This part hangs a granule spreader on the hopper of a drone and covers its drives. Heights are from the spreader's flat deck, radii from its centre.

The hopper's round neck, 130 mm outside and 124 mm inside, ends 53 mm up. Three M6 thumb screws, 120 degrees apart and 74 mm up, enter holes in it and carry the spreader, under 4 kg. Users remove it daily.

On the deck, grain passes a flat rotating gate out to 60 mm radius; a felt ring, 122 by 131 mm and 3 mm thick, must be held down on it, with its top 4 mm above the deck. A motor 42 mm across and 62 mm high stands at 91 mm radius, and a servo 46 mm high opposite. Four deck screws sit at 122 mm radius. The cable needs a 16 mm panel socket in the side.

Dust and wash water get in and must get out. We make 30,000 a year.

Three jobs share the axis, so I nest them in one moulding of PA6-GF30: a collar, a throat and an outer ring.

The collar fits the neck with 0.5 mm all round. It is about 4.2 mm thick where three 8 mm holes take brass inserts, because threads in plastic would wear with daily use. An inner ledge lies 0.3 mm below the neck's end. The throat below it is no narrower than the neck's bore, so no grain lodges on a step, and its lower end carries the felt ring.

The motor reaches 112 mm outward and 62 mm up. The outer ring is therefore 117 mm in radius, with its roof's underside at 64 mm. Walls are about 3 mm.

A flat land on the side seats the cable socket. Two slots at the foot, 20 by 2.5 mm, drain the ring. Everything draws along the axis except the side holes, which are drilled, so the mould needs no slides.

The model, in build123d:

```python
"""Spreader housing. Collar on the hopper's neck, throat down to the gate, and the ring that hides motor and servo.

The deck's upper face, from which the brief counts heights, lies at z = 115 here.
"""

from collections import namedtuple
from math import cos, radians, sin, tan
from build123d import *

DRAFT, LEAST_DRAFT, PIN_PRESS = 1.0, 0.55, 0.03
NECK_D = 130
NECK_Z = 168
NECK_SCREW_Z = 189
COLLAR_R = 69.9
THUMB_ANGLES = (0, 120, 240)
HOUSING_R = 117
HOUSING_TOP = 182
DECK_Z = 112
SHELL = 3
EAR_R = 122
WIPER_Z = DECK_Z + SHELL + 4
HERE = Location()
ALONG_X = Plane.YZ.location
X = Vector(1, 0, 0)
Z = Vector(0, 0, 1)
CUT = Mode.SUBTRACT
ASIDE = Mode.PRIVATE
PITCH = {3: 0.5, 4: 0.7, 5: 0.8, 6: 1.0, 8: 1.25}


def at(place, *point):
    return (place * Pos(*point)).position


def way(place, direction):
    return at(place, direction) - place.position


def facing(point, direction, x_dir=None):
    return Plane(point, x_dir=x_dir, z_dir=direction).location


def polar(r, angle, centre=(0, 0)):
    return centre[0] + r * cos(radians(angle)), centre[1] + r * sin(radians(angle))


Bore = namedtuple("Bore", "at along d depth kind fine", defaults=["clear", None])


def corners(points, r=0):
    """Start, middle and end of the arc that rounds each corner (x, y) or (x, y, radius)."""
    spots, arcs = [Vector(p[0], p[1]) for p in points], []
    for k, p in enumerate(spots):
        a, b = (spots[k - 1] - p).normalized(), (spots[(k + 1) % len(spots)] - p).normalized()
        radius, half = points[k][2] if len(points[k]) > 2 else r, radians(a.get_angle(b)) / 2
        run = radius / tan(half)
        arcs.append((p + a * run, p + (a + b).normalized() * (radius / sin(half) - radius), p + b * run) if radius else (p, p, p))
    return arcs


def outline(points, r=0):
    """A sketch through corner points, each rounded."""
    area = sum(p[0] * q[1] - p[1] * q[0] for p, q in zip(points, [*points[1:], points[0]]))
    arcs, edges = corners(points if area > 0 else points[::-1], r), []
    for arc, following in zip(arcs, [*arcs[1:], arcs[0]]):
        if arc[0] != arc[2]:
            edges.append(Edge.make_three_point_arc(*arc))
        if arc[2] != following[0]:
            edges.append(Edge.make_line(arc[2], following[0]))
    return Face(Wire(edges))


def oblong(x0, x1, y0, y1, r=0):
    return outline([(x0, y0), (x1, y0), (x1, y1), (x0, y1)], r)


def feature(solid, on, mode):
    solid = on * solid
    if mode != ASIDE:
        add(solid, mode=mode)
    return solid


def pad(sketch, z0, z1, draft=0, on=HERE, mode=Mode.ADD):
    """Extrudes a sketch from z0 to z1, narrowing by the draft."""
    rise = (0, 0, abs(z1 - z0))
    solid = Solid.extrude_taper(sketch, rise, draft) if draft else Solid.extrude(sketch, rise)
    return feature(solid if z1 > z0 else solid.mirror(Plane.XY), on * Pos(0, 0, z0), mode)


def boss(centre, d, z0, z1, draft=0, on=HERE, mode=Mode.ADD):
    """A round boss, d across at z0, narrowing by the draft toward z1."""
    h, plane = abs(z1 - z0), Plane((*centre, z0), x_dir=X, z_dir=Z * (z1 - z0))
    solid = Solid.make_cone(d / 2, d / 2 - h * tan(radians(draft)), h, plane) if draft else Solid.make_cylinder(d / 2, h, plane)
    return feature(solid, on, mode)


def turned(profile, on=HERE, mode=Mode.ADD):
    """Revolves a profile of (radius, z) about z."""
    return feature(Solid.revolve(Plane.XZ * outline(profile), 360, Axis.Z), on, mode)


def drill(bores):
    """Drilled, reamed and tapped holes; a tapped one has its pilot and the drill's point under it."""
    for b in bores:
        r, profile = (b.d - PIN_PRESS * (b.kind == "press")) / 2, [(0, b.depth)]
        if b.kind == "tap":
            pitch = b.fine or PITCH[b.d]
            core, floor = (b.d - pitch) / 2, b.depth + 2 * pitch
            profile = [(core, b.depth), (core, floor), (0, floor + 0.6 * core)]
        turned([(0, -1.5), (r, -1.5), (r, b.depth), *profile], facing(b.at, b.along), CUT)


THUMB_WAYS = [Rot(Z=angle) * Pos(0, 0, NECK_SCREW_Z) * ALONG_X for angle in THUMB_ANGLES]
HOUSING_EARS = [polar(EAR_R, a) for a in (45, 135, 225, 315)]
PORT_ANGLE, PORT_RISE, PORT_D, DRAIN_H = 28, 35, 16, 2.5
CABLE_PORT = Rot(Z=PORT_ANGLE) * Pos(HOUSING_R + 0.4, 0, DECK_Z + SHELL) * Rot(Y=-LEAST_DRAFT) * Pos(0, 0, PORT_RISE) * ALONG_X
HOUSING_BORES = [*[Bore(at(p, 0, 0, COLLAR_R), way(p, -Z), 8, 7) for p in THUMB_WAYS], Bore(CABLE_PORT.position, way(CABLE_PORT, -Z), PORT_D + 0.25, 7)]
cast = False

foot, neck, roof = DECK_Z + SHELL, NECK_D / 2 + 0.5, HOUSING_TOP - SHELL
with BuildPart() as housing:
    turned([(HOUSING_R, foot), (HOUSING_R - 1, HOUSING_TOP, 5), (neck + 4.5, HOUSING_TOP), (neck + 4.3, 196), (neck + 0.8, 196),
            (neck + 0.3, 195), (neck, NECK_Z - 0.3), (neck - 2.9, NECK_Z - 0.3), (neck - 3.5, WIPER_Z), (neck - 0.8, WIPER_Z), (neck, NECK_Z - SHELL),
            (neck + 2.9, NECK_Z - SHELL), (neck + 3.1, roof), (HOUSING_R - 3.7, roof, 2), (HOUSING_R - 2.7, foot)])
    for centre in HOUSING_EARS:
        boss(centre, 13, foot, foot + SHELL, DRAFT)
        boss(centre, 3.9, foot, foot + SHELL, mode=CUT)
    with PolarLocations(0, 6):
        pad(oblong(HOUSING_R - 2.4, HOUSING_R + 2, -1.4, 1.4), foot, HOUSING_TOP - 12, LEAST_DRAFT)
    pad(oblong(HOUSING_R - 2.8, HOUSING_R + 0.4, -12, 12), foot, foot + PORT_RISE + 14, LEAST_DRAFT, Rot(Z=PORT_ANGLE))
    for angle in (90, 270):  # dust and wash water run out of the ring
        pad(oblong(HOUSING_R - 6, HOUSING_R + 3, -10, 10), foot, foot + DRAIN_H, 2, Rot(Z=angle), CUT)
    if not cast:
        drill(HOUSING_BORES)

result = housing.part
```
